This case keeps a pool cleaner's pump motor and electronics dry at 3 m depth; each is also leak-tested at 0.5 bar. Quantity: 20,000 a year. Datum: the pump's upright axis, z from 3 mm above the floor.

The motor, 63 mm across and 92 mm long, hangs from a face at z 189 by four M5 screws on a 40 mm circle, put in from the wet side and self-sealing, with an O-ring under each head. It has a 25 mm pilot and an 8 mm shaft pointing up, for a 608 bearing and two 8 x 22 x 6 lip seals. The pump duct's ring, bored 82.3 mm, slips over the top from z 176 to 196 and screws down at y ±52, z 184. Its grid starts at z 222.

Motor cups close both ends at y ±73, on O-ring loops of 70 x 68 mm centred at z 85. A lid closes the underside at z 43, on a loop of 89 x 126 mm. An M16 x 1.5 cable socket enters at y 68, z 150. Filters stand at x ±59.

The case must stay tight and hold a bearing true, so I mould it in glass-filled PBT, which is stiff and hardly swells in water. Moulding alone cannot hold a bearing fit. The 25 mm pilot and 22 mm bearing seats are bored afterwards in one set-up, and the seals' seat from outside.

The body is a box 86 mm wide with a round tower for the motor, which goes in through the open underside. Walls are 3 mm. In the largest side, about 122 x 87 mm, the leak test causes roughly 0.45 x 0.05 x (87 / 3)² = 19 MPa. The wall that carries the motor is 4 mm.

Slides form the two end ports, whose flat rims meet the O-rings. Bosses round the rims take thread-forming screws, six along the sides of the sole and four in lugs under the ports. A 24 mm boss is drilled and tapped for the cable socket.

The model, in build123d:

```python
"""Motor case."""

import math
from functools import cache
from build123d import *

DRAFT = 0.7
WALL = 3.0
COVE, SKIN_COVE, RIB_COVE = WALL / 2, 1.2, 0.8  # the radius of inside corners: between walls, between skins, and at a rib's root
PILOT = {2.9: 2.3, 3.5: 2.8, 4.2: 3.3}
CASE_Z, CASE_HALF, PORT_Y = (43, 130), (43, 61), 73
PORT_Z, PORT_SIZE, PORT_R = 85, (70, 68), 20
CUP_SCREWS = [(35, 119), (-35, 119), (37.5, 54), (-37.5, 54)]
SIDE_SCREWS = [(x, y) for x in (-52, 52) for y in (-42, 0, 42)]
END_SCREWS, END_LUG = [(x, y) for x in (-28, 28) for y in (-69, 69)], (7.2, 6.1)
TOWER_D, TOWER_TOP, CHIMNEY_TOP, SHROUD_SCREW_Y = 83, 193, 172, 52
LEAD_Z = 150
LEAD_Y = 68
NOSE_D = 27.4
NOSE_LENGTH = 20
END_WALL = 4
PILOT_SEAT, BEARING_SEAT, BEARING_SPAN, SEAL_SPAN = 25.01, 22.01, (-2, 5), (6.6, 18.6)
GEARMOTOR_PCD, PUMP_PCD = 35, 40
GEARMOTOR_SCREWS, PUMP_SCREWS = ([(u * pcd / 8 ** 0.5, v * pcd / 8 ** 0.5) for u in (-1, 1) for v in (-1, 1)] for pcd in (GEARMOTOR_PCD, PUMP_PCD))
AXES = {"x": Vector(1, 0, 0), "y": Vector(0, 1, 0), "z": Vector(0, 0, 1)}
CUT = Mode.SUBTRACT


def slope(degrees):
    return math.tan(math.radians(degrees))


def plane(axis, at):
    """The sketch plane square to an axis: its coordinates are (y, z), (x, z) or (x, y)."""
    return {"x": Plane.YZ.offset(at), "y": Plane.XZ.offset(-at), "z": Plane.XY.offset(at)}[axis]


def oblong(u0, u1, v0, v1, r=0):
    with BuildSketch() as sketch:
        with Locations(((u0 + u1) / 2, (v0 + v1) / 2)):
            RectangleRounded(abs(u1 - u0), abs(v1 - v0), r) if r else Rectangle(abs(u1 - u0), abs(v1 - v0))
    return sketch.sketch


def discs(d, spots=((0, 0),)):
    with BuildSketch() as sketch:
        with Locations(*spots):
            Circle(d / 2)
    return sketch.sketch


def outline(points):
    """A closed outline: (u, v) is a corner, (u, v, r) a rounded one, (u, v, "arc") a point on an arc between its neighbours."""
    corners = [k for k, p in enumerate(points) if p[-1] != "arc"]
    with BuildSketch() as sketch:
        with BuildLine():
            for k, nxt in zip(corners, corners[1:] + corners[:1]):
                via = points[(k + 1) % len(points)]
                ThreePointArc(points[k][:2], via[:2], points[nxt][:2]) if via[-1] == "arc" else Line(points[k][:2], points[nxt][:2])
        make_face()
        for u, v, r in (points[k] for k in corners if len(points[k]) == 3):
            fillet(sketch.vertices().sort_by_distance((u, v, 0))[0], r)
    return sketch.sketch


def both_sides(points):
    """Half an outline, from u = 0 round to u = 0, and its mirror image."""
    return points + [(-p[0], *p[1:]) for p in points[::-1] if p[0]]


def prisms(sketch, axis, a, b, lean=DRAFT):
    """A sketch extruded from a to b along an axis; it narrows toward b by the draft."""
    way, solids = AXES[axis] * (b - a), []
    for face in (plane(axis, a) * sketch).faces():
        solid = Solid.extrude(face, way)
        if lean:
            sides = [f for f in solid.faces() if abs(f.normal_at().dot(AXES[axis])) < 0.5]
            solid = solid.draft(sides, Plane(AXES[axis] * a, z_dir=way), lean)
        solids.append(solid)
    return solids


def prism(sketch, axis, a, b, lean=DRAFT):
    return prisms(sketch, axis, a, b, lean)[0]


def pad(sketch, axis, a, b, lean=DRAFT, mode=Mode.ADD):
    add(prisms(sketch, axis, a, b, lean), mode=mode)


def pocket(sketch, axis, a, b, lean=DRAFT):
    pad(sketch, axis, a, b, lean, CUT)


def holes(d, spots, axis, a, b):
    pad(discs(d, spots), axis, a, b, 0, CUT)


def pilots(screw, spots, axis, a, b):
    """Cored holes for thread-forming screws; they narrow from a to b."""
    pocket(discs(PILOT[screw] + 0.1, spots), axis, a, b, 0.55)


def pins(d, spots, axis, a, b, lead=0.6):
    """Round pins from a to b, with draft and a lead-in."""
    knee = b - math.copysign(lead, b - a)
    pad(discs(d, spots), axis, a, knee, 0.6)
    pad(discs(d - 2 * abs(knee - a) * slope(0.6), spots), axis, knee, b, 45)


def round_corners(builder, radius, where=lambda at: True):
    """Rounds the sharp inside corners whose middles lie where asked."""
    sides = {}
    for face in builder.faces():
        for edge in face.edges():
            if where(at := edge.position_at(0.5)):
                sides.setdefault(edge, []).append((face.normal_at(at), edge.tangent_at(0.5)))
    fillet([edge for edge, ((normal, way), *other) in sides.items() if other and normal.cross(way).dot(other[0][0]) > 0.3], radius)


def keep(solid):
    add(solid, mode=Mode.INTERSECT)


def slab(axis, a, b):
    return prism(oblong(-500, 500, -500, 500), axis, a, b, 0)


def port(grow):
    """The outline of the joint between case and cup; at 0 it is the O-ring's middle."""
    w, h = PORT_SIZE[0] / 2 + grow, PORT_SIZE[1] / 2 + grow
    return oblong(-w, w, PORT_Z - h, PORT_Z + h, PORT_R + grow)


def sole(grow):
    """Likewise for the joint between case and bottom lid."""
    w, h = CASE_HALF[0] + 1.5 + grow, CASE_HALF[1] + 2 + grow
    return oblong(-w, w, -h, h, 10 + grow)


def sole_rim(screws):
    """The rim of that joint, with an ear for each screw; the middle ears have a flat for the gate."""
    reach = SIDE_SCREWS[-1][0] + 4.5
    return sole(5.5) + discs(9, [(x, y) for x, y in screws if y]) + oblong(-reach, reach, -4.5, 4.5, 2)


def nose(axis, at, face):
    """Boss round a motor's shaft: the motor's pilot and a ball bearing 608 from inside, two lip seals 8 x 22 x 6 from outside."""
    pins(NOSE_D, [at], axis, face, face + NOSE_LENGTH, 0.8)
    holes(PILOT_SEAT, [at], axis, face - END_WALL - 1, face + BEARING_SPAN[0])
    holes(BEARING_SEAT, [at], axis, face - END_WALL, face + BEARING_SPAN[1])
    holes(18, [at], axis, face, face + 10)
    holes(BEARING_SEAT, [at], axis, face + SEAL_SPAN[0], face + NOSE_LENGTH)
    pocket(discs(BEARING_SEAT + 0.9, [at]), axis, face + NOSE_LENGTH, face + SEAL_SPAN[1], 20)


@cache
def case_body(inset):
    (z0, z1), (x, y) = CASE_Z, CASE_HALF
    with BuildPart() as body:
        pad(oblong(inset - x, x - inset, inset - y - 0.4, y + 0.4 - inset, 8.5 - inset), "z", z0 - inset, z1, 0.55)
        keep(prism(outline(both_sides([(x + 1.5 - inset, 30), (x - 0.5 - inset, z1 - inset, 22 - inset)])), "y", -70, 70, 0))
        if inset:
            fillet([e for e in body.edges() if e.center().Z > 110 and abs(e.center().Y) > 50], COVE)
        pad(discs(TOWER_D - 2 * inset), "z", 100, TOWER_TOP - inset * END_WALL / WALL, 0.55)
        fillet(body.edges().group_by(Axis.Z)[-1], COVE + WALL - inset)
        with BuildPart() as chimney:
            pad(oblong(inset - 15, 15 - inset, inset - y + 0.6, y - 0.6 - inset, 5 - inset), "z", 110, CHIMNEY_TOP - inset, 0.55)
            fillet(chimney.edges().group_by(Axis.Z)[-1], COVE)
    return body.part


(z0, _), y = CASE_Z, CASE_HALF[1] - 1.5
ears = [(0, SHROUD_SCREW_Y), (0, -SHROUD_SCREW_Y)]
with BuildPart() as case:
    add(case_body(0))
    round_corners(case, COVE, lambda at: abs(at.Y) < 45)
    # The gap between port and flange is rounded right across
    for s in (1, -1):
        pad(port(2.2), "y", s * y, s * PORT_Y)
    round_corners(case, RIB_COVE, lambda at: at.Z < CASE_Z[1] - 5)
    pad(sole_rim(SIDE_SCREWS), "z", z0, z0 + 4)
    round_corners(case, RIB_COVE, lambda at: abs(at.Z - z0 - 4) < 0.01)
    # Lugs under the ports take the lid's end screws
    for u, v in END_SCREWS:
        add(prism(oblong(u - END_LUG[0] / 2, u + END_LUG[0] / 2, z0 - 1, z0 + END_LUG[1]), "y", math.copysign(y, v), math.copysign(PORT_Y - 0.4, v)) & slab("z", z0, z0 + 20))
    pad(discs(8, SIDE_SCREWS), "z", z0 + 4, z0 + 13)
    for s in (1, -1):
        pad(discs(8, CUP_SCREWS), "y", s * (y - 3), s * PORT_Y)
    pad(discs(24, [(0, LEAD_Z)]), "y", y - 1, LEAD_Y)
    add(case_body(WALL), mode=CUT)
    for s in (1, -1):
        pocket(port(-2), "y", s * PORT_Y, s * (y - 6))
        pilots(3.5, CUP_SCREWS, "y", s * PORT_Y, s * (PORT_Y - 12.5))
    holes(16, [(0, LEAD_Z)], "y", y - 4, LEAD_Y + 1)
    pilots(3.5, SIDE_SCREWS, "z", z0 + 13, z0)
    pilots(3.5, END_SCREWS, "z", z0, z0 + END_LUG[1])
    nose("z", (0, 0), TOWER_TOP)
    holes(5.3, PUMP_SCREWS, "z", TOWER_TOP - END_WALL - 1, TOWER_TOP + 1)
    pad(discs(8, ears), "z", CHIMNEY_TOP, CHIMNEY_TOP + 12)
    round_corners(case, SKIN_COVE, lambda at: min(abs(at.Z - TOWER_TOP), abs(at.Z - CHIMNEY_TOP)) < 0.01)
    pilots(3.5, ears, "z", CHIMNEY_TOP + 12, CHIMNEY_TOP)

result = case.part
```
